This ring keeps a stainless piston from touching its hard-anodised aluminium bore in an air cylinder. The bore is 63 mm and the piston 62.5 mm.

Its place is a groove in the piston, 5 mm wide with a root diameter of 60 mm. The piston is one piece, so the ring has to get over its rim. A magnet ring lies in a deeper, narrower groove below, flush with the root, and must be kept in.

It slides 100 mm a stroke at up to 167 mm/s, on the assembly grease only. Side load comes from the weight of piston and rod, under 10 N, and from small errors of alignment. Air must be able to pass it, since a separate seal does the sealing. Copper alloys and PTFE are banned at the end users. Yearly need: 800.

Acetal slides well on an anodised bore with little grease, and it keeps within the ban on copper and PTFE. The band is turned from tube, which wastes little material on so thin a ring.

Its outside is 62.92 mm, 0.08 under the bore, and its inside 60 mm, to sit on the groove's root. That makes it 1.46 mm thick in a groove 1.25 deep. It therefore stands 0.21 mm proud all round and touches the bore before the steel does. The width is 4.92 mm, so it fits the groove without binding.

One 2 mm slit lets it spring open over the piston's rim. The same slit gives the plastic room to grow when warm, and lets air pass to the seal. Once in the groove, the band covers the magnet ring and holds it there.

The part in CadQuery (millimetres):

```python
"""Wear band."""

import cadquery as cq

BORE = 63
BAND_W, BAND_T, BAND_PLAY, BAND_SLIT = 5, 1.5, 0.08, 2
BAND_BORE = BORE - 2 * BAND_T

band = (
    cq.Workplane("XY")
    .circle((BORE - BAND_PLAY) / 2)
    .circle(BAND_BORE / 2)
    .extrude(BAND_W - BAND_PLAY)
    .cut(cq.Workplane("XY").box(BORE, BAND_SLIT, 2 * BAND_W, centered=(False, True, True)))
)

result = band
```
